This piston pumps paint at up to 207 bar, 1,700 strokes a minute, and 30,000 are needed a year. Its 14 mm ball head sits in a greased spherical socket inside a rod's fork, which swings 5.9 degrees each way; the fork's slot is 9.8 mm wide at the ball's centre and 11.8 mm wide 8 mm below it. With the ball's centre at its lowest point as datum, a guide sleeve of 10.04 mm bore lies 10 to 40 mm below, a packing for a 10 mm rod 62 to 68 mm below, and the chamber's floor 83 mm below; the stroke is 10 mm upward. Paint carries abrasive pigment, and water or white spirit follows it.

Pigment under a packing scratches anything soft, and water rusts plain steel, so I use 420 stainless, turned, hardened and ground to 10 mm.

The length comes from both ends of the stroke. The foot lies 82 mm below the ball's centre, 1 mm off the chamber's floor at the bottom. At the top the full diameter still starts 2 mm below the packing, so the lips never leave it. A 2 mm taper at the foot leads it through the lips at assembly.

At 207 bar the piston carries 1.63 kN, and the swinging rod adds 167 N sideways. Compression and bending together stay near 50 MPa. The neck is 9 mm so that the fork can swing past it. A flat 6.5 mm above the ball's centre leaves room for grease.

CAD program (OpenSCAD, mm):

```openscad
// Piston. Its origin is the centre of the ball head.

$fn = 96;

PISTON_D = 10;
PISTON_L = 88.5; // it comes down to 1 over the chamber's floor, just above the valves
HEAD_D = 14;
HEAD_FLAT = 6.5;
NECK_D = 9;

foot = HEAD_FLAT - PISTON_L;
neck_top = -sqrt(pow(HEAD_D / 2, 2) - pow(NECK_D / 2, 2)); // where the neck meets the ball
flat_r = sqrt(pow(HEAD_D / 2, 2) - pow(HEAD_FLAT, 2));

// points of an arc about the origin, from angle a to angle b
function arc(r, a, b, n = $fn / 2) =
    [for (i = [0:n]) let (t = a + (b - a) * i / n) r * [cos(t), sin(t)]];

rotate_extrude()
    polygon(concat(
        [
            [0, foot],
            [PISTON_D / 2 - 0.8, foot],
            [PISTON_D / 2, foot + 2],
            [PISTON_D / 2, -10.5],
            [NECK_D / 2, -9.5],
        ],
        arc(HEAD_D / 2, atan2(neck_top, NECK_D / 2), atan2(HEAD_FLAT, flat_r)),
        [[0, HEAD_FLAT]]
    ));
```
